This frame of an electric gripper, 1,500 a year for dry rooms, is 52 x 33.6 x 38.5 mm; from its underside's centre (z up) it guides a 20 mm slider to a stop at z 19.6, keyed by a 3 mm pin at (9.5, -4.4), and seats 16 mm bearings from z 22 to 32 under an M18 x 0.75 ring, with 123 N of thrust down at full grip and 450 N up when the slider runs into its buffer at the open end. A locknut 2.2 mm thick and 11.5 mm across corners turns right under the bearings. Two levers on 5 x 24 mm pins at x ±16, z 9.5 have 8 mm hubs from y -4 to 10 and arms at y 7.6 to 10 that sweep x -6 to 16 up to z 18 (left one turned half round), and enter from below 3 mm outside their pivots. Below, a rail takes M3 at (±22, ±13) and 3 mm dowels at ±(16, 13.4); above, a plate takes M2.5 at (±22.6, ±12.5) and dowels at x ±23, and a 30 mm hand wheel turns with its underside at z 38.5, its rim bare in 24 mm notches in the plate's long sides; brackets use M6 at x ±18, z 33.5 and y ±11, z 27, with 4 mm pins at z 21.5 and 17.

Every neighbour is located from this piece, so one block should hold all the bores. I take aluminium 6063-T6. A year's supply is only about 60 m of bar, but an extrusion die is cheap and gives the outline with its shallow channels. The bar is sawn, milled from six sides and anodised.

The slider's bore and the bearing seat share one axis, parted by a shoulder 2.4 mm thick with a 13.5 mm hole. The locknut turns inside that hole. The shoulder takes the thrust of the grip. The 450 N from the buffer go up into the ring's thread; over 4 mm of engagement, half of it metal, that is 450 / (π x 18 x 2) = 4 MPa of shear, which the aluminium bears easily.

Each lever gets a pocket open below, long enough for its 3 mm sideways entry. The pocket's roof and inner wall stop the hub 0.1 mm from its true place, so the pin finds the bore. The pocket's closed corners are relieved for the square ends of the hub.

Both pins enter from the front behind M6 set screws, and 2 mm holes in the back let a punch drive them out. A channel 4 mm deep in each wide face saves weight and still leaves 2 mm of wall beside the lever arms.

CAD program (CadQuery, mm):

```python
"""Body. Origin in the middle of the face that takes the rail."""

import math
import cadquery as cq

PITCH = {2: 0.4, 2.5: 0.45, 3: 0.5, 5: 0.8, 6: 1.0}
EDGE = 0.3  # broken edges
MOUTH = 0.2  # chamfer of tapped and reamed holes
PRESS = 0.02  # a hole that grips its pin is reamed so much under
RAIL_Z = 28
RAIL_H = 10.5
RAIL_SCREW = (22, 13)
RAIL_THREAD = 5.7
RAIL_DOWELS = [(16, 13.4), (-16, -13.4)]
DOWEL_D = 3
DOWEL_DEPTH = 3.5
BODY_L, BODY_W, BODY_H, BODY_CORNER = 52, 33.6, 38.5, 1
BODY_Z = RAIL_Z + RAIL_H
PLATE_Z = BODY_Z + BODY_H
CHANNEL_W, CHANNEL_TOP, CHANNEL_DEEP, CHANNEL_H, CHANNEL_R = 24, 1, 4, 30.5, 3
GROOVE_W, GROOVE_DEEP = 13.6, 0.7
MOUNT_M = 6
FACE_HOLE_X, FACE_HOLE_Z, FACE_PIN_Z = 18, 72, 60
SIDE_HOLE_Y, SIDE_HOLE_Z, SIDE_PIN_Z = 11, 65.5, 55.5
FACE_THREAD, SIDE_THREAD = 12, 9
LOCATE_D, LOCATE_SLOT, LOCATE_DEPTH = 4, 5, 3  # H9, for ISO 2338 pins
PIVOT_X, PIVOT_Z = 16, 48
PLUG_SUNK = 1.5
PIVOT_D, PIVOT_L, PLUG_L, PLUG_THREAD, KNOCK_OUT_D = 5, 24, 5, 8.7, 2
PIVOT_DEPTH, PIVOT_STEP = PLUG_SUNK + PLUG_L + PIVOT_L, 0.6  # the reamer stops so far short of the floor
NUT_TRAVEL = 8.4  # a fifth more than a finger's, which leaves the motor a reserve
RESERVE = 0.5  # of the slider, from the open end to the buffer; play and tolerances come off it, not off the stroke
HUB_R, HUB_BACK, HUB_FRONT = 4, -4, 10
FORK_TIP = 1.4
TRUNNION_D = 3
HOOKING = FORK_TIP + TRUNNION_D / 2 + 0.1  # a lever goes in so far outside its pivot, for its fork to pass the trunnion
SUMP_Z, SUMP_D = 34.3, 21  # in the rail, under the slider
BUFFER = (13, SUMP_D - 0.4, 1)  # bore, outside, thickness
GUIDE_D = 20
SLIDER_ROOF = 0.9
SNAP_LAND = 0.8
SNAP_RING = (11, 13.6, 0.8)
KEY_L = 20
KEY_SUNK = 0.5
KEY_R = 10.5
KEY_ANGLE = -25
KEY = (KEY_R * math.cos(math.radians(KEY_ANGLE)), KEY_R * math.sin(math.radians(KEY_ANGLE)))
NUT_FLANGE = (12.7, 1.4)
SPRING_L = 10
SLIDER_Z = SUMP_Z + BUFFER[2] + RESERVE
NUT_Z = SLIDER_Z + SNAP_LAND + SNAP_RING[2]
SPRING_Z = NUT_Z + NUT_FLANGE[1]
SLIDER_H = SPRING_Z + SPRING_L + SLIDER_ROOF - SLIDER_Z
ROOF_Z = SLIDER_Z + SLIDER_H + NUT_TRAVEL
POCKET_R, CORNER_RELIEF, HUB_PLAY = 2.05, 0.5, 0.1
ARM_WAY, ARM_WAY_Z = (-7.4, 17, 6.7, 10.8), 57  # x0, x1, y0, y1
HUB_WAY = (PIVOT_X - HUB_R - HUB_PLAY, PIVOT_X + HOOKING + HUB_R + 0.3, HUB_BACK - HUB_PLAY, HUB_FRONT + HUB_PLAY)
HUB_WAY_Z = PIVOT_Z + HUB_R + HUB_PLAY
THRUST = (8, 16, 5)  # 688; full grip is a fifth of its static rating of 590 N
LOCKNUT_H = 2.2
SHOULDER_T, SHOULDER_BORE = LOCKNUT_H + 0.2, 13.5
THRUST_Z = ROOF_Z + SHOULDER_T
RETAINER_Z = THRUST_Z + 2 * THRUST[2]
RETAINER_M = 18
RETAINER_PITCH = 0.75
RETAINER_THREAD, RETAINER_CORE_Z = 6.2, RETAINER_Z - 1.2  # in the body
WHEEL_Z, WHEEL_D, WHEEL_T, WHEEL_GAP = 77, 30, 0.8, 0.3
RECESS_Z = WHEEL_Z - WHEEL_GAP  # in the top of the body
PLATE_SCREW = (22.6, 12.5)
PLATE_DOWEL_X = 23
PLATE_EDGE = 0.2
PLATE_THREAD, PLATE_DOWEL_DEPTH = 4.5, 4
WHEEL_ROOM = (WHEEL_D + 1, WHEEL_Z + WHEEL_T + WHEEL_GAP - PLATE_Z)
SIDES = (1, -1)


def corners(x, y):
    return [(i * x, j * y) for i in SIDES for j in SIDES]


def drilled(part, face, points, diameter, mouth_d, depth, core_d, core_depth):
    """A hole with a chamfered mouth, and its core drilled deeper."""
    return (
        part.copyWorkplane(face)
        .pushPoints(points)
        .cskHole(diameter, mouth_d, 90, depth)
        .pushPoints(points)
        .hole(core_d, core_depth)
    )


def tapped(part, face, points, m, depth, mouth=MOUTH):
    """A blind thread, drilled two pitches deeper."""
    return drilled(part, face, points, m, m + 2 * mouth, depth, m - PITCH[m], depth + 2 * PITCH[m])


def dowel_hole(part, face, points, depth):
    return drilled(part, face, points, DOWEL_D - PRESS, DOWEL_D + 2 * MOUTH, depth, DOWEL_D - 0.2, depth + 0.6)


def rounded(length, width, radius, at, height, taper=0):
    outline = cq.Sketch().rect(length, width).vertices().fillet(radius)
    return cq.Workplane(origin=(at[0], at[1], 0)).placeSketch(outline).extrude(height, taper=taper)


def arm_way(side):
    x0, x1, y0, y1 = ARM_WAY
    return (
        cq.Workplane(origin=(side * (x0 + x1) / 2, side * (y0 + y1) / 2, 0))
        .slot2D(x1 - x0, y1 - y0)
        .extrude(ARM_WAY_Z - BODY_Z)
    )


def hub_way(side):
    """Its three closed corners are relieved, for the square ends of the hub."""
    x0, x1, y0, y1 = HUB_WAY
    inset = POCKET_R - CORNER_RELIEF
    height = HUB_WAY_Z - BODY_Z
    at = (side * (x0 + x1) / 2, side * (y0 + y1) / 2)
    relief = (
        cq.Workplane()
        .pushPoints([(side * x, side * y) for x, y in ((x0 + inset, y0 + inset), (x1 - inset, y0 + inset), (x1 - inset, y1 - inset))])
        .circle(POCKET_R)
        .extrude(height)
    )
    mouth = rounded(x1 - x0 + 2 * EDGE, y1 - y0 + 2 * EDGE, POCKET_R + EDGE, at, EDGE, taper=45)
    return rounded(x1 - x0, y1 - y0, POCKET_R, at, height).union(relief), mouth


def wheel_recess():
    """In the top of the body: round the wheel, and out through both notches."""
    floor = cq.Workplane(origin=(0, 0, RECESS_Z - BODY_Z))
    notches = floor.rect(CHANNEL_W, 2 * BODY_W).extrude(PLATE_Z - RECESS_Z)
    wheel = cq.Workplane(origin=(0, 0, RECESS_Z - BODY_Z)).circle(WHEEL_ROOM[0] / 2).extrude(PLATE_Z - RECESS_Z)
    return wheel.union(notches)


def mounting_face(side):
    """Its y is the height in the assembly."""
    return cq.Workplane(cq.Plane((0, side * BODY_W / 2, -BODY_Z), (-side, 0, 0), (0, side, 0)))


def mounting_side(side):
    """Its y is the height in the assembly."""
    return cq.Workplane(cq.Plane((side * BODY_L / 2, 0, -BODY_Z), (0, side, 0), (side, 0, 0)))


def locating_holes(part, face, side, x, z):
    """Each mounting face has a round hole and a slot."""
    return (
        part.copyWorkplane(face)
        .pushPoints([(side * x, z)])
        .hole(LOCATE_D, LOCATE_DEPTH)
        .pushPoints([(-side * x, z)])
        .slot2D(LOCATE_SLOT, LOCATE_D)
        .cutBlind(-LOCATE_DEPTH)
    )


body = (
    cq.Workplane()
    .rect(BODY_L, BODY_W)
    .extrude(BODY_H)
    .edges("|Z")
    .chamfer(BODY_CORNER)
    .cut(cq.Workplane().pushPoints([(0, s * BODY_W / 2) for s in SIDES]).rect(CHANNEL_W, 2 * CHANNEL_TOP).extrude(BODY_H))
    .cut(cq.Workplane().pushPoints([(s * BODY_L / 2, 0) for s in SIDES]).rect(2 * GROOVE_DEEP, GROOVE_W).extrude(BODY_H))
    .faces("|Z")
    .edges()
    .chamfer(PLATE_EDGE)
    .cut(wheel_recess())
)
for s in SIDES:
    body = body.cut(rounded(CHANNEL_W, 10, CHANNEL_R, (0, s * (BODY_W / 2 - CHANNEL_DEEP + 5)), CHANNEL_H))
    body = body.cut(arm_way(s))
    way, mouth = hub_way(s)
    body = body.cut(way).cut(mouth)

# seen from below, y runs the other way
underside = cq.Workplane(cq.Plane((0, 0, 0), (1, 0, 0), (0, 0, -1)))
body = body.copyWorkplane(underside).pushPoints([(0, 0)]).cskHole(GUIDE_D, GUIDE_D + 2 * EDGE, 90, ROOF_Z - BODY_Z)
body = dowel_hole(body, underside, [(KEY[0], -KEY[1])], KEY_L + KEY_SUNK)
body = tapped(body, underside, corners(*RAIL_SCREW), 3, RAIL_THREAD)
body = dowel_hole(body, underside, [(x, -y) for x, y in RAIL_DOWELS], DOWEL_DEPTH)

recess = cq.Workplane(origin=(0, 0, RECESS_Z - BODY_Z))
body = drilled(
    body, recess, [(0, 0)],
    RETAINER_M, RETAINER_M + 2 * MOUTH, RETAINER_THREAD,
    RETAINER_M - RETAINER_PITCH, RECESS_Z - RETAINER_CORE_Z,
)
seat = cq.Workplane(origin=(0, 0, RETAINER_CORE_Z - BODY_Z))
body = drilled(
    body, seat, [(0, 0)],
    THRUST[1], THRUST[1] + 2 * EDGE, RETAINER_CORE_Z - THRUST_Z,
    SHOULDER_BORE, RETAINER_Z - ROOF_Z,
)

top = cq.Workplane(origin=(0, 0, BODY_H))
body = tapped(body, top, corners(*PLATE_SCREW), 2.5, PLATE_THREAD)
body = dowel_hole(body, top, [(i * PLATE_DOWEL_X, 0) for i in SIDES], PLATE_DOWEL_DEPTH)

for s in SIDES:
    body = drilled(
        body, mounting_face(s), [(i * FACE_HOLE_X, FACE_HOLE_Z) for i in SIDES],
        MOUNT_M, MOUNT_M + 2 * EDGE, FACE_THREAD,
        MOUNT_M - PITCH[MOUNT_M], BODY_W,
    )
    body = tapped(body, mounting_side(s), [(i * SIDE_HOLE_Y, SIDE_HOLE_Z) for i in SIDES], MOUNT_M, SIDE_THREAD, EDGE)

pivots = [(i * PIVOT_X, PIVOT_Z) for i in SIDES]
body = (
    drilled(
        body, mounting_face(-1), pivots,
        MOUNT_M, MOUNT_M + 2 * MOUTH, PLUG_THREAD,
        PIVOT_D, PIVOT_DEPTH - PIVOT_STEP,
    )
    .pushPoints(pivots)
    .hole(PIVOT_D - 0.2, PIVOT_DEPTH)
)
body = (
    body.copyWorkplane(mounting_face(1))
    .pushPoints(pivots)
    .cskHole(KNOCK_OUT_D, KNOCK_OUT_D + 2 * MOUTH, 90, BODY_W - PIVOT_DEPTH)  # for a punch, to drive the pin out
)

for s in SIDES:
    body = locating_holes(body, mounting_face(s), s, FACE_HOLE_X, FACE_PIN_Z)
    body = locating_holes(body, mounting_side(s), s, SIDE_HOLE_Y, SIDE_PIN_Z)

result = body
```
